- Carries the front half of a shoulder on a toy robot built from bricks, reaching out beyond the trunk.
- Datum: the face it stands on, midway between two stud columns 8.0 mm apart; x points outward.
- Below: one stud at x -4 mm, 4.8 mm across and 1.7 mm high. There is no support further out.
- Above, at z 9.6 mm: sockets 4.77 mm wide at x -4 and x +4 mm. The outer one belongs to the plate that holds the shoulder ball.
- Ball centre: x 12, z 11.2 mm, 4 mm to one side. The arm reaches outward from it.
- Seen from the front, the trunk should narrow below the shoulder.
- Load: up to 20 N along the arm as it is pulled off, shared with a plate alongside.
- Fits to ±0.01 mm.
- 200,000 a year, one shape for both shoulders.

Only the inner column stands on anything, and the trunk should narrow below the shoulder. So the underside slopes away, from the edge of the standing column up to a lip 2.2 mm high at the outer end, at about 43 degrees.

Two studs on top carry the shoulder, and one socket below holds the piece. It is symmetrical across its width, so it serves left and right.

I mould it in ABS. Left solid, the overhang would sink and cool slowly. It is cored from below, up to a roof of 1.1 mm, with side walls of about 1.5 mm. An equal wall stays between this hollow and the socket and ties the overhang to the column. The hollow shows from below, which I accept. The gate is in a pit on a stud.

CAD program (build123d, mm):

```python
"""Inverted slope."""

import math
from functools import cache
from build123d import *

PITCH = 8.0
PLATE = 3.2
BRICK = 3 * PLATE
PLAY = 0.1  # off each outer side
STUD = 4.8
GRIP = 0.03  # by which a socket is smaller than its stud: a 1 x 2 plate parts at 16 N, a 2 x 4 at about 35 N
SOCKET = STUD - GRIP  # the circle that the walls leave for a stud
STUD_HIGH = 1.7
STUD_LEAD = 0.3
WALL = (PITCH - SOCKET) / 2 - PLAY
ROOF = 1.1
ROOM = PLATE - ROOF
TUBE_BORE = STUD - GRIP / 3  # a tube is stiffer than a wall, and so grips by less, inside and out
TUBE = PITCH * math.sqrt(2) - STUD + GRIP / 2  # across the four flats that the studs touch
TUBE_ROUND = 6.7
PIN = PITCH - SOCKET
PIN_BORE, PIN_RIB = 1.3, 1.6
DIMPLE, DIMPLE_END, DIMPLE_DEEP = 3.0, 2.6, 1.5  # under each stud, against sink marks
EDGE = 0.15
DRAFT = 0.6  # degrees, on walls higher than a plate
LEAN = math.tan(math.radians(DRAFT))
PIT, PIT_DEEP = 2.2, 0.3
INVERTED_LIP = 2.2
ON_BASE = (Align.CENTER, Align.CENTER, Align.MIN)


def span(studs):
    """Outside length of a piece that covers so many studs."""
    return studs * PITCH - 2 * PLAY


@cache
def stud():
    with BuildPart() as part:
        Cylinder(STUD / 2, STUD_HIGH, align=ON_BASE)
        chamfer(part.edges().sort_by(Axis.Z)[-1], STUD_LEAD)
    return part.part


def gate_stud(nx, ny, high=PLATE):
    """The top of the corner stud that takes the gate."""
    return (-(nx - 1) * PITCH / 2, (ny - 1) * PITCH / 2, high + STUD_HIGH)


def pit(at, facing=(0, 0, 1)):
    """Room for the scar of a pin gate, at that point of a face."""
    with BuildPart() as part:
        with Locations(Plane(at, z_dir=facing)):
            Cylinder(PIT / 2, 2 * PIT_DEEP)
    return part.part


@cache
def blank(nx, ny, high):
    """The solid outside of a piece, with draft if it is higher than a plate."""
    with BuildPart() as part:
        with BuildSketch():
            Rectangle(span(nx), span(ny))
        extrude(amount=high, taper=DRAFT if high > PLATE else 0)
    return part.part


@cache
def room(nx, ny, deep=ROOM, dimples=False):
    """The hollow underside, less its tubes or pins. It is straight where it grips the studs, and has draft above."""
    with BuildPart() as part:
        with BuildSketch():
            Rectangle(span(nx) - 2 * WALL, span(ny) - 2 * WALL)
        extrude(amount=ROOM)
        if deep > ROOM:
            extrude(part.faces().sort_by(Axis.Z)[-1], amount=deep - ROOM, taper=DRAFT)
        if nx > 1:
            with BuildPart(mode=Mode.PRIVATE) as tube:
                with BuildSketch():
                    if ny > 1:
                        Circle(TUBE_ROUND / 2)
                        Rectangle(TUBE, TUBE, rotation=45, mode=Mode.INTERSECT)
                    else:
                        Circle(PIN / 2)
                extrude(amount=ROOM)
                if deep > ROOM:
                    extrude(tube.faces().sort_by(Axis.Z)[-1], amount=deep - ROOM, taper=-DRAFT)
                    if ny > 1:
                        with Locations((0, 0, ROOM)):
                            Cone(TUBE_BORE / 2, TUBE_BORE / 2 - (deep - ROOM) * LEAN, deep - ROOM, align=ON_BASE, mode=Mode.SUBTRACT)
                    else:  # a rib ties a tall pin to the walls
                        with BuildSketch(Plane.XY.offset(deep)):
                            Rectangle(PIN_RIB, PITCH)
                        extrude(amount=-deep, taper=DRAFT)
                Cylinder((TUBE_BORE if ny > 1 else PIN_BORE) / 2, ROOM, align=ON_BASE, mode=Mode.SUBTRACT)
            with GridLocations(PITCH, PITCH, nx - 1, max(ny - 1, 1)):
                add(tube.part, mode=Mode.SUBTRACT)
        if dimples:
            with Locations((0, 0, deep)), GridLocations(PITCH, PITCH, nx, ny):
                Cone(DIMPLE / 2, DIMPLE_END / 2, DIMPLE_DEEP, align=ON_BASE)
    return part.part


@cache
def make_inverted_slope():
    """Stands on its -x stud and overhangs toward +x. The overhang is cored from below."""
    half = span(2) / 2
    with BuildPart() as part:
        add(blank(2, 1, BRICK))
        with BuildSketch(Plane.XZ):
            Polygon((-half, 0), (-PLAY, 0), (half, BRICK - INVERTED_LIP), (half, BRICK), (-half, BRICK), align=None)
        extrude(amount=PITCH, both=True, mode=Mode.INTERSECT)
        chamfer(part.edges(), EDGE)
        with Locations((0, 0, BRICK)), GridLocations(PITCH, PITCH, 2, 1):
            add(stud())
        add(pit(gate_stud(2, 1, BRICK)), mode=Mode.SUBTRACT)
        with Locations((-PITCH / 2, 0, 0)):
            add(room(1, 1, BRICK - ROOF, True), mode=Mode.SUBTRACT)
        with BuildSketch():
            with Locations((-PLAY, 0)):
                Rectangle(half + PLAY - WALL, SOCKET, align=(Align.MIN, Align.CENTER))
        extrude(amount=BRICK - ROOF, taper=DRAFT, mode=Mode.SUBTRACT)
        with Locations((PITCH / 2, 0, BRICK - ROOF)):
            Cone(DIMPLE / 2, DIMPLE_END / 2, DIMPLE_DEEP, align=ON_BASE, mode=Mode.SUBTRACT)
    return part.part


result = make_inverted_slope()
```
